Please design one small threaded post that serves two places on a machine's welded steel frame.

**Place 1, four off.** It holds a switchgear mounting plate of 2 mm sheet clear of a 2 mm steel partition. Plate and gear weigh about 10 kg and hang upright. Nuts and screw ends stand up to 5 mm out of the plate's back and must not touch the partition. M6 screws reach 8 mm into the post.

**Place 2, one off.** It takes the machine's outside earth bolt, M6, in the wall of a 40 x 40 x 2.5 mm square tube. The post sits in a hole in that wall, flush with the outside. The bolt reaches 10.4 mm in.

The posts must conduct to the frame for good, and the frame is painted after they are welded in. The compartment is dry; the earth bolt is outdoors under a roof. That makes 2000 posts a year.

Both places need an M6 thread deeper than thin sheet can give, and a sound electrical path to the frame. A short length of S235 round bar, drilled, tapped and welded in, gives both, as long as no paint gets between post and screw: plug the thread and mask the end where the screw goes in before the frame is painted; in the square tube that is the flush outer end. Bare steel rusts outdoors, so coat the earth bolt's joint with grease once it is tight.

The length is 12 mm. The earth bolt's 10.4 mm then stays inside the post, and on the partition the plate's 5 mm of nuts and screw ends keep 7 mm of air behind them. Inside the square tube, 12 mm is well short of the far wall.

At 16 mm outside, the wall round the thread is 5 mm, enough to weld round without burning into the thread. Four posts share about 100 N, so strength doesn't set the size. The ends are plain and the thread runs right through, so there is no wrong way round to weld it.

The part in CadQuery (millimetres):

```python
"""Plate boss."""

import cadquery as cq

PLATE_BOSS_D = 16
BOSS_H = 12


def ring(outside, inside, length):
    return cq.Workplane("XY").circle(outside / 2).circle(inside / 2).extrude(length)


result = ring(PLATE_BOSS_D, 6, BOSS_H)
```
